A 40-tooth, module 1.5 pinion at 90 mm centres drives this wheel, which turns the hollow shaft that tilts a robot's hand. Counted forward from the shaft's rear end, a 28-tooth, module 0.8 spline runs to 16.5 mm with a circlip groove from 3.2 to 4.5, the pinion's face lies from 4.5 to 16.5, the shaft is ground to 24.99 mm from 26 to 30, and the inner ring of a sealed 25 x 37 x 7 mm ball bearing begins at 30, while its outer ring turns with the sleeve; from 17.2 mm on, all this lies inside another rotating sleeve of 37 mm bore. A second motor's pinion, 55.5 mm over its tips and also on 90 mm centres, must slide past the wheel when that motor is removed. Peak torque is 21 N m both ways at 2,100 rpm in grease, 300 are needed a year, and tooth grinding isn't available.

The teeth must sit behind the sleeve while the shaft's only true seat lies inside it, and that sets the shape: a 12 mm toothed disc with a slender hub, 13.5 mm long and 30 mm across, which reaches into the 37 mm bore with 3.5 mm to spare all round.

The hub's ground 25 mm bore centres the wheel on the shaft's 4 mm seat, and the broached spline under the teeth drives it. The hub's end meets the bearing's inner ring and a circlip closes the other side, so the wheel needs no screw. Such a bearing takes a shoulder of about 27 mm. At its full 30 mm the hub's end would reach 1.5 mm past that all round, over the bearing's seal, which turns at another speed and might rub, so the hub's last 1 mm is turned down to 27 mm.

Eighty teeth follow from the centres. They reach 61.5 mm, and the other pinion leaves 62.25, so it slides past. At 21 N m the teeth carry about 350 N and the flanks see some 400 MPa. That suits 42CrMo4 bought hardened and tempered, hobbed on the ground bore and not quenched afterwards.

The model, in build123d:

```python
"""J5 wheel. z = 0 is the hub's front end, 30 mm from the shaft's rear end, and z runs to the rear."""

import math
from dataclasses import dataclass, replace
from build123d import *

LEAD = 0.5  # chamfer where no other is given; this wheel's bore has 0.3
CONE = 20  # degrees, of the lead-in over which a seal's lip is pushed


def top(z, x=0, y=0):
    return Plane((x, y, z), (1, 0, 0), (0, 0, 1))


def polar(radius, angle):
    return radius * math.cos(math.radians(angle)), radius * math.sin(math.radians(angle))


def box(u0, u1, v0, v1):
    return [(u0, v0), (u1, v0), (u1, v1), (u0, v1)]


def outline(plane, points, r=0):
    """A polygon on a plane with corners of radius r; a point may carry its own radius as a third number."""
    area = sum(a[0] * b[1] - b[0] * a[1] for a, b in zip(points, [*points[1:], points[0]]))
    points = list(points) if area > 0 else list(points)[::-1]
    face = Face(Wire.make_polygon([p[:2] for p in points]))
    for p in points:
        if radius := p[2] if len(p) > 2 else r:
            face = face.fillet_2d(radius, [min(face.vertices(), key=lambda v: math.dist((v.X, v.Y), p[:2]))])
    return plane * face


def profile(points):
    """A half section (radius, z) to be revolved about z."""
    return outline(Plane.XZ, points)


def turned(plane, points):
    """A half section (radius, height) revolved about the plane's normal."""
    return plane * Solid.revolve(profile(points), 360, Axis.Z)


def boss(plane, d, height, edge=0, taper=0):
    return turned(plane, [(0, 0), (d / 2, 0), (d / 2 - height * math.tan(math.radians(taper)), height, edge), (0, height)])


def cone_length(d, tip):
    return (d - tip) / 2 / math.tan(math.radians(CONE))


def stepped(outside, inside=(), start=0, lead=LEAD, cones=()):
    """Half section of a turned piece from steps (diameter, z at which it ends), with every sharp edge chamfered.
    Cones gives the z of each shoulder over which a seal's lip passes, and the diameter at which its lead-in begins."""
    def corners(steps):
        return [(d / 2, z) for (d, end), begin in zip(steps, [start, *(z for _, z in steps)]) for z in (begin, end)]

    points = corners(outside) + corners(inside or [(0, outside[-1][1])])[::-1]
    section = []
    for k, p in enumerate(points):
        before, here, after = Vector(points[k - 1]), Vector(p), Vector(points[(k + 1) % len(points)])
        a, b = here - before, after - here
        if p[1] in cones and 2 * p[0] > cones[p[1]]:
            tip, run = (cones[p[1]] / 2, p[1]), cone_length(2 * p[0], cones[p[1]])
            section += [tip, (p[0], p[1] + run)] if a.X else [(p[0], p[1] - run), tip]
        elif p[0] and a.cross(b).Z > 0 and min(a.length, b.length) > 2.2 * lead:
            section += [tuple(here - a.normalized() * lead)[:2], tuple(here + b.normalized() * lead)[:2]]
        else:
            section.append(p)
    return section


@dataclass(frozen=True)
class Feature:
    name: str
    plane: Plane

    def seen_from(self, frame):
        """The feature in the coordinates of a piece that stands on the plane frame."""
        return replace(self, plane=Plane(frame.location.inverse() * self.plane.location))

    def places(self):
        return [self.plane.location * Pos(*p) for p in self.at]


def machine(*features):
    """Takes the features off the piece that is being built."""
    if features:
        add([place * shape for feature in features for shape in [feature.shape()] for place in feature.places()], mode=Mode.SUBTRACT)


BACKLASH = 0.04
SPLINE_PLAY = 0.02
PRESSURE_ANGLE = math.radians(20)


def flank(module, teeth, backlash=BACKLASH):
    """Points (radius, half the tooth's angle) up an involute flank."""
    pitch = module * teeth / 2
    base, root, tip = pitch * math.cos(PRESSURE_ANGLE), pitch - 1.25 * module, pitch + module
    start = max(base, root)

    def half(radius):
        slope = math.acos(base / radius)
        return (math.pi / 2 - backlash) / teeth + math.tan(PRESSURE_ANGLE) - PRESSURE_ANGLE - math.tan(slope) + slope

    return [(root, half(start))] * (root < start) + [(r, half(r)) for r in (start, (start + tip) / 2, tip)]


def toothed(module, teeth):
    """The outline of a spur wheel with a tooth on +x."""
    side, edges = flank(module, teeth), []
    for k in range(teeth):
        def at(radius, angle):
            return Vector(*polar(radius, math.degrees(angle) + 360 * k / teeth))

        up, down = [at(r, -a) for r, a in side], [at(r, a) for r, a in side[::-1]]
        edges += [Edge.make_line(*up[:2])] * (len(side) > 3) + [Edge.make_three_point_arc(*up[-3:]), Edge.make_three_point_arc(up[-1], at(side[-1][0], 0), down[0])]
        edges += [Edge.make_three_point_arc(*down[:3])] + [Edge.make_line(*down[-2:])] * (len(side) > 3)
        edges.append(Edge.make_line(down[-1], at(side[0][0], 2 * math.pi / teeth - side[0][1])))
    return Face(Wire(edges))


@dataclass(frozen=True)
class Spline:
    """A hobbed spline with a tooth on +x. The neck, its diameter and length, lets the hob run out."""

    module: float
    teeth: int
    neck: tuple = ()
    play: float = SPLINE_PLAY

    @property
    def tip(self):
        return self.module * (self.teeth + 2)

    @property
    def bore(self):
        return self.module * (self.teeth - 2)

    def points(self, play=0):
        """The outline of the teeth. Their short involute flanks are drawn straight."""
        m, slope = self.module, math.tan(PRESSURE_ANGLE - math.pi / 2 / self.teeth)
        side = [Vector(m * (self.teeth / 2 + rise), m * (math.pi / 4 - rise * slope) - play / 2) for rise in (-1.25, 1.2)]
        tooth = [*(Vector(p.X, -p.Y) for p in side), *side[::-1]]
        return [tuple(p.rotate(Axis.Z, 360 * k / self.teeth))[:2] for k in range(self.teeth) for p in tooth]


@dataclass(frozen=True)
class Splined(Feature):
    """From the plane up: the gaps between a shaft's teeth, or the room for those teeth in a hub."""

    spline: Spline
    length: float
    hub: bool = False
    at: tuple = ((0, 0),)

    def shape(self):
        teeth = Wire.make_polygon(self.spline.points(0 if self.hub else self.spline.play))
        return Solid.extrude(Face(teeth) if self.hub else Face(Wire.make_circle(self.spline.tip / 2 + 1), [teeth]), Vector(0, 0, self.length))


WRIST_MODULE = 1.5
WHEEL_WIDTH = 12
WHEEL_TEETH = {4: 85, 5: 80, 6: 75}  # stepped, so that each motor's pinion clears the wheels that it passes on its way in
OUTER_D = 25
WHEEL_SPLINE = Spline(0.8, 28, (20.2, 9.5))


@dataclass(frozen=True)
class Wheel:
    """A spur wheel: its teeth, where they begin and end, the steps of its blank, and its keyway (width, depth) or spline."""

    module: float
    teeth: int
    face: tuple
    outside: list
    inside: list
    keyway: tuple = None
    spline: Spline = None

    @property
    def bore(self):
        return self.inside[0][0]


def tip(module, teeth):
    return module * (teeth + 2)


def wrist_wheel(teeth, hub_d, hub, inside, **torque):
    """A wheel of the wrist's train behind a hub of that length. The last step of its bore runs to its end."""
    end, (*steps, last) = hub + WHEEL_WIDTH, inside
    return Wheel(WRIST_MODULE, teeth, (hub, end), [(hub_d, hub), (tip(WRIST_MODULE, teeth), end)], [*steps, (last, end)], **torque)


J5_HUB = (30, 13.5)
J5_SHOULDER = (27, 1)  # diameter and length of the hub's end, which meets the bearing's inner ring and stays clear of its seal
J5_WHEEL = wrist_wheel(WHEEL_TEETH[5], *J5_HUB, [(OUTER_D, J5_HUB[1]), WHEEL_SPLINE.bore], spline=WHEEL_SPLINE)


def spur_wheel(wheel, *holes):
    start, end = wheel.face
    with BuildPart() as gear:
        extrude(top(start) * toothed(wheel.module, wheel.teeth), end - start, clean=False)
        if start:
            add(boss(Plane.XY, wheel.outside[0][0], start), clean=False)
        bore = [p for p in stepped(wheel.outside, wheel.inside, lead=0.3) if p[0] < max(wheel.inside)[0] / 2 + 1]
        revolve(profile([(0, end), *bore, (0, 0)]), Axis.Z, mode=Mode.SUBTRACT, clean=False)
        if wheel.keyway:
            width, depth = wheel.keyway
            extrude(outline(Plane.XY, box(0, wheel.bore / 2 + depth, -width / 2, width / 2)), end, mode=Mode.SUBTRACT, clean=False)
        machine(*holes, *[Splined("Spline", Plane.XY, wheel.spline, end, hub=True)] * bool(wheel.spline))
    return gear.part


def make_j5_wheel():
    """The wheel, with its hub's end turned down to the bearing's shoulder."""
    d, length = J5_SHOULDER
    with BuildPart() as gear:
        add(spur_wheel(J5_WHEEL))
        add(turned(Plane.XY, box(d / 2, J5_HUB[0] / 2 + 1, -1, length)), mode=Mode.SUBTRACT)
    return gear.part


result = make_j5_wheel()
```
